- Catches dirty water wrung from a robot's mop. The owner lifts it out of its tank and rinses it.
- Datum: centre plane, floor, and rearward from the mop's axis.
- Water falls from slots 26.0 to 29.8 mm back, spread over 272 mm of width, at least 27 mm up.
- Room in the tank: floor 13.4 mm up, from 27.7 to 45 mm back, 295 mm wide as far as 34 mm back, then curving in to 276 mm at the rear. Its front wall ends 19.5 mm up; above that the space is free from 24 mm back.
- A strainer, 30 x 8 mm and bevelled by 0.5 mm round its foot, stands in the middle and sucks the water away through a hose.
- A sprung catch on the centre plane holds it down: its barb reaches forward to 40.9 mm back, its underside 24.1 mm up.
- Grit, hair, cleaner. 150,000 a year.

The gutter must catch every drop, though the foremost drops fall ahead of the room it sits in. So its front wall flares forward by 3.5 mm above the tank's front wall. With a flat rim as wide as the wall, the inside edge would lie 25.9 mm back, only 0.1 mm ahead of the slots. That is less than the play of gutter and mop, so some drops could land on the rim and run off forward. The flare's inside therefore slopes down at 38 degrees from an edge 0.4 mm wide, which parts the water 24.8 mm back, 1.2 mm ahead of the slots. Toward this edge the flare thins to 1 mm.

Below the flare it is a plain trough, 11.4 mm wide outside and 284 mm long. The room is still 286 mm wide where the gutter's rear wall stands. A gutter of 278 mm could slide 4 mm to either side there, and its inside would then end 2.5 mm short of the water. At 284 mm it has 1 mm of play at each end, and its inside reaches at least 3.5 mm past the water wherever it lies. It stands on the tank's floor and rises to 24 mm. The floor is about 8.2 mm wide inside, which keeps the strainer from wandering fore and aft; along the trough only its hose holds it. The long inner corners are rounded and there are no ribs, so hair rinses out. The corners at the two end walls have the same 0.75 mm radius, since sharp ones could hold hair and grit.

A lug 8 mm wide and 1.5 mm thick reaches back to 41.4 mm, where the catch's barb overlaps it by 0.5 mm; no tool is needed to free it.

ABS with 1.5 mm walls is enough, since it carries only water. It is moulded open side up and gated on the flare's free edge.

CAD program (CadQuery, mm):

```python
"""Gutter. Its front wall flares out under the slots that the water falls from, and the sprung catch holds it by a lug.
x is from the centre plane and z from the floor; y runs rearward, with the mop's axis at y = 82."""

import math
import cadquery as cq

DRAFT = 0.6
UNDER = 11
TANK_WALL = 2.4
TANK_CATCH = (123.5, 130.5, 143)
GUTTER_Y = 115.6
GUTTER_W = 11.4
GUTTER_X = 142
GUTTER_TOP = 24

y0, y1, low, top = GUTTER_Y - GUTTER_W / 2, GUTTER_Y + GUTTER_W / 2, UNDER + TANK_WALL, GUTTER_TOP


def trough(wall):
    """The gutter's outside, or the room in it, which slopes down from an edge 0.4 wide."""
    lip = [(y0 - 3.1, top)] if wall else [(y0 - 3.5, top), (y0 - 3.5, top - 1)]
    bend = (y0 + 0.05 + wall, top - 4.4 + wall / 2)
    corners = [*lip, bend, (y0 + 0.12 + wall, low + wall), (y1 - 0.12 - wall, low + wall), (y1 - wall, top)]
    section = (
        cq.Sketch()
        .polygon([*corners, corners[0]])
        .vertices(cq.selectors.NearestToPointSelector((*bend, 0)))
        .fillet(1.5 + wall)
        .reset()
    )
    if not wall:  # the room's corners are rounded below, together with those at its ends
        section = section.vertices("<Y").fillet(2.25).reset()

    x_top = GUTTER_X - wall
    x_under = x_top - (top - UNDER) * math.tan(math.radians(DRAFT))
    ends = (
        cq.Workplane("XZ")
        .polyline([(-x_top, top), (-x_under, UNDER), (x_under, UNDER), (x_top, top)])
        .close()
        .extrude(-200)
    )
    body = cq.Workplane("YZ").placeSketch(section).extrude(200, both=True).intersect(ends)
    if wall:
        # the floor's edges and the uprights at both ends, but not the open top's
        body = body.edges("<Z or (not (|X or >Z))").fillet(2.25 - wall)
    return body


lug = (
    cq.Workplane("XY")
    .box(8, TANK_CATCH[0] - 0.1 - (y1 - 1), 1.5, centered=(True, False, False))
    .translate((0, y1 - 1, top - 1.5))
)

result = trough(0).union(lug).cut(trough(1.5))
```
